Between a fan and a filter in a wafer loader, air has to spread from a round outlet to a wide rectangle, and this part is the box that does it. The fan hangs underneath on the box's centre: 120 mm square, bore 115.6 mm, four M4 holes on a 105 mm square, 0.3 kg. On top the box is joined airtight to a 3 mm aluminium plate of 344 × 210 mm with an opening of 281 × 179 mm, also centred. Posts leave 360 mm of width. The fan gives up to 220 Pa and about 75 m³/h. The air is still unfiltered here, but leaks would waste it. 300 a year.

Pressure on the floor is only 220 Pa × 0.3 × 0.2 m = 13 N, and the fan adds 3 N, so 1.5 mm sheet is enough. I use 5052 because it bends and welds well, and its top plate is aluminium too.

The box is one blank, cut by laser, with four walls bent up. Outside it measures 300 × 198 mm, so its walls land on the solid border round the plate's opening and can be welded all round. It is 40 mm deep: the air turning outwards then passes a ring of π × 115.6 × 38.5 = 14,000 mm², more than the 10,500 mm² of the bore, so the turn is no bottleneck.

Small reliefs of 1.5 mm free the corners for bending, and the walls meet there almost edge to edge. A TIG bead closes each seam. The floor has the fan's bore and four 4.5 mm holes.

The part in CadQuery (millimetres):

```python
"""Plenum."""

import cadquery as cq

WALL = 1.5  # aluminium sheet of the walls
CLEAR = {1.6: 1.8, 3: 3.4, 4: 4.5, 5: 5.5, 6: 6.6}
PLENUM = (300, 198, 40)
PLENUM_SEAM = 0.2
FAN_BORE = 115.6
FAN_PITCH = 105


def channel(plane, width, leg, length, t, radius):
    """A sheet with a leg bent up by 90 degrees at both sides, centred along its length."""
    outer = radius + t
    side, flat = width / 2, width / 2 - outer
    return (
        cq.Workplane(plane)
        .moveTo(-side, leg)
        .lineTo(-side, outer)
        .tangentArcPoint((-flat, 0), relative=False)
        .lineTo(flat, 0)
        .tangentArcPoint((side, outer), relative=False)
        .lineTo(side, leg)
        .lineTo(side - t, leg)
        .lineTo(side - t, outer)
        .tangentArcPoint((flat, t), relative=False)
        .lineTo(-flat, t)
        .tangentArcPoint((t - side, outer), relative=False)
        .lineTo(t - side, leg)
        .close()
        .extrude(length / 2, both=True)
    )


def make_plenum():
    bend = 2 * WALL
    width, height, depth = PLENUM
    relief = 1.5
    plenum = channel("XZ", width, depth, height - 2 * (bend + relief), WALL, WALL).union(
        channel("YZ", height, depth, width - 2 * (bend + relief), WALL, WALL)
    )

    # The walls meet corner to corner; the beads that close these seams and the reliefs are left out
    walls = cq.Workplane("XY", origin=(0, 0, bend + relief))
    x_walls = (
        walls.pushPoints([(side * (width - WALL) / 2, 0) for side in (-1, 1)])
        .rect(WALL, height - 2 * (WALL + PLENUM_SEAM))
        .extrude(depth - bend - relief)
    )
    y_walls = (
        cq.Workplane("XY", origin=(0, 0, bend + relief))
        .pushPoints([(0, side * (height - WALL) / 2) for side in (-1, 1)])
        .rect(width - 2 * (WALL + PLENUM_SEAM), WALL)
        .extrude(depth - bend - relief)
    )

    holes = (
        cq.Workplane("XY")
        .circle(FAN_BORE / 2)
        .extrude(WALL)
        .union(
            cq.Workplane("XY")
            .rarray(FAN_PITCH, FAN_PITCH, 2, 2)
            .circle(CLEAR[4] / 2)
            .extrude(WALL)
        )
    )
    return plenum.union(x_walls).union(y_walls).cut(holes)


result = make_plenum()
```
